One piece links carriage, belt and finger on each side of a gripper. Origin: x from the rail's middle, y from the plane where the fingertips meet, z from the carriage's face toward the fingertips.

- Carriage: 20 wide, y 0.5–40.4; M3 threads, 3 deep, at x ±7.5, y 12.45 and 28.45.
- AT3 belt, 3 mm pitch: back at x 12.7–13.5, teeth inward with centres on multiples of 3 in y, z −17.6 to −11.6. It must not slip.
- Base plate at z −19.
- Finger: 20 wide, lies on a face at y 22; two M3 screws at x ±5, z 8.5.
- Housing slot: x ±16.5, ending at y 72.5; travel 40.
- Housing boss beside the base plate: 9 across, from x 16 outward, centred on y 22, z −22.
- The opposite finger mirrors this one by a half turn and uses the belt's other run; one design should serve both.
- Grip force: 140 N at z 40.4.
- 4,000 a year.

Three jobs in three directions, and the belt's teeth need exact places, so I mill it from solid 6061. A plate 4 thick lies on the carriage, with countersunk screws that leave its top flat for the finger.

Beside the carriage, 0.3 clear of it, a jaw hangs down to the belt and ends 1.4 above the base plate. Its lower outer edge has a chamfer of 0.5: left sharp, it would touch the housing's boss, with no gap at x 16 over the last 0.1, and the chamfer leaves 0.28 between them. The belt's back lies in a slot 1 wide, from x 12.7 to 13.7, and nine 2.3 mm holes along it take the teeth. At 140 N each tooth carries about 16 N, and no clamp is needed. The slot is open below, so the carrier goes on over the belt. A slot of 0.8 would have no play on the 0.8 back, and would jam on a belt a little thicker. With 0.2 of play the teeth, 1.1 high, still reach at least 0.9 into their holes.

A post, 20 × 5 and 9 high, holds the finger. At its foot 140 N × 36 mm gives about 5 Nm, or 61 MPa, which 6061-T6 stands well.

The part is 29 long, from y 3.5 to 32.5, so its end meets the slot's end after exactly 40. Turned round, the same part fits the other run. The screws reach only 2 into the carriage, and I'd watch them.

The part in CadQuery (millimetres):

```python
"""Finger carrier. Screwed to a carriage. One run of the belt lies in its slot, with nine teeth in the gaps beside it, and its post carries the finger.
Here z counts from the tool flange, so the carriage's face is at z = 63, and the names take the fingertips' side as the bottom."""

import cadquery as cq

CLEAR = {2.5: 2.9, 3: 3.4, 4: 4.5, 5: 5.5, 6: 6.6, 8: 9}
SUNK = 2.24  # head of ISO 10642, in diameters
PLATE_BOTTOM = 44
CARRIAGE = (20, 39.9)
CARRIAGE_HOLES = (15, 16)
GUIDE_HEIGHT = 10
RISER = (10, 132, 9)
RAIL_FOOT = PLATE_BOTTOM + RISER[2]
CARRIAGE_FACE = RAIL_FOOT + GUIDE_HEIGHT
BELT_PITCH = 3
BELT_BACK = 0.8
BELT_PLAY = 0.2  # of the belt's back in its slot
BELT_WIDTH = 6
BELT_TOP = 45.4
PULLEY_DIA = 25.4
TOOTH_GAP = 2.3
CARRIER_THICK, CARRIER_POST, CARRIER_END = 4, (17, 22), 76
FINGER_WIDTH = 20
FINGER_SCREW_Z = 71.5

CARRIAGE_LENGTH, CARRIER_LENGTH = (0.5, CARRIAGE[1] + 0.5), (3.5, 32.5)
CARRIER_BOTTOM = CARRIAGE_FACE + CARRIER_THICK
BELT_SLOT, SLOT_FLOOR = (PULLEY_DIA / 2, PULLEY_DIA / 2 + BELT_BACK + BELT_PLAY), BELT_TOP + BELT_WIDTH + 0.5
CARRIER_SIDES, CARRIER_JAW = (-11, 16), 10.3
JAW_EDGE = 0.5  # chamfer, with which the jaw clears the housing's boss
TOOTH_SPOTS = [(BELT_SLOT[0] - 0.4, n * BELT_PITCH) for n in range(2, 11)]
FINGER_SPOTS = (-5, 5)

# Plate and jaw, with the belt's slot
carrier = (
    cq.Workplane("XZ", origin=(0, CARRIER_LENGTH[0], 0))
    .polyline([
        (CARRIER_SIDES[0], CARRIER_BOTTOM),
        (CARRIER_SIDES[1], CARRIER_BOTTOM),
        (CARRIER_SIDES[1], BELT_TOP + JAW_EDGE),
        (CARRIER_SIDES[1] - JAW_EDGE, BELT_TOP),
        (BELT_SLOT[1], BELT_TOP),
        (BELT_SLOT[1], SLOT_FLOOR),
        (BELT_SLOT[0], SLOT_FLOOR),
        (BELT_SLOT[0], BELT_TOP),
        (CARRIER_JAW, BELT_TOP),
        (CARRIER_JAW, CARRIAGE_FACE),
        (CARRIER_SIDES[0], CARRIAGE_FACE),
    ])
    .close()
    .extrude(CARRIER_LENGTH[0] - CARRIER_LENGTH[1])
)

# Gaps for the belt's teeth
teeth = (
    cq.Workplane("XY", origin=(0, 0, BELT_TOP))
    .pushPoints(TOOTH_SPOTS)
    .circle(TOOTH_GAP / 2)
    .extrude(SLOT_FLOOR - BELT_TOP)
)
carrier = carrier.cut(teeth)

# Post for the finger
post = (
    cq.Workplane("XY", origin=(0, sum(CARRIER_POST) / 2, CARRIER_BOTTOM))
    .rect(FINGER_WIDTH, CARRIER_POST[1] - CARRIER_POST[0])
    .extrude(CARRIER_END - CARRIER_BOTTOM)
)
carrier = carrier.union(post)

# Countersunk holes for the carriage's ISO 10642 screws
carrier = (
    carrier
    .copyWorkplane(cq.Workplane("XY", origin=(0, sum(CARRIAGE_LENGTH) / 2, CARRIER_BOTTOM)))
    .rect(*CARRIAGE_HOLES, forConstruction=True)
    .vertices()
    .cskHole(CLEAR[3], SUNK * 3, 90)
)

# Holes for the finger's screws
finger_holes = (
    cq.Workplane("XZ", origin=(0, CARRIER_POST[0], FINGER_SCREW_Z))
    .pushPoints([(x, 0) for x in FINGER_SPOTS])
    .circle(3 / 2)
    .extrude(-7)
)

result = carrier.cut(finger_holes)
```
